The low right-hand end of a test station carries a bench for a customer's electrolyser stack. A post stands at each of its two outer corners, front and rear, with doors or covers beside it.

- Datum: the deck and the two outer faces of the corner. The post shows on both and is flush with the doors.
- Rails 40 x 40 mm meet it from two directions at right angles, at heights 0-40 and 811.5-851.5. They are set back 20 mm from the outer faces and end 60 mm from the corner.
- The bench's folded edge starts at height 851.5. The doors end 6 mm below it, and that gap should run on round the corner.
- The front post also takes a small latch keeper on its inner side, at mid-height of the door.
- Load: at worst the stack's whole 1500 N on one corner.
- Indoor laboratory, with occasional splashes.
- 80 a year, two for each station.

A corner post here has to end two sets of rails and look finished on two sides. Square S235 box section, 60 x 60 x 3 mm, does both with two saw cuts. It is welded in and powder coated.

- **Section:** the rails are set back 20 mm and are 40 wide, which makes 60. The post is then flush with the doors outside and with the rails inside, and each rail butts against it with a square cut. The rail's inner wall misses the flat: it lies over the post's rounded corner, of radius 4.5 mm, and the weld there must bridge the gap.
- **Height:** 845.5 mm, level with the tops of the doors, so the 6 mm gap under the bench runs on round the corner. The upper rails still meet the post over 845.5 - 811.5 = 34 of their 40 mm; their top wall lies 3 mm above its end and stays unwelded there.
- **Load:** 1500 N on about 670 mm² is 2.2 MPa. It comes in from a rail, 30 mm off the post's middle one way and 10 mm the other. With a section modulus of about 11 900 mm³, that adds 1500 x (30 + 10) / 11 900 = 5 MPa of bending. At about 7 MPa in all, against a yield strength of 235, the 3 mm wall is there for welding, not for strength.

It has no holes. The same piece therefore serves front and rear, and the latch keeper is welded to the front one.

The part in CadQuery (millimetres):

```python
"""Bench post."""

import cadquery as cq

BASE_Z = 150
BENCH_Z = 1035
TUBE_WALL = 3
BENCH_POST = 60
DOOR_CLEAR = 6
BENCH_EDGE = 33.5
BENCH_RAIL_TOP = BENCH_Z - BENCH_EDGE


def box_tube(length, width, height, wall=TUBE_WALL):
    """Box section about its middle; width lies along x on a post."""
    bore = (
        cq.Workplane("XY")
        .box(width - 2 * wall, height - 2 * wall, length)
        .edges("|Z")
        .fillet(0.5 * wall)
    )
    return (
        cq.Workplane("XY")
        .box(width, height, length)
        .edges("|Z")
        .fillet(1.5 * wall)
        .cut(bore)
    )


result = box_tube(BENCH_RAIL_TOP - DOOR_CLEAR - BASE_Z, BENCH_POST, BENCH_POST)
```
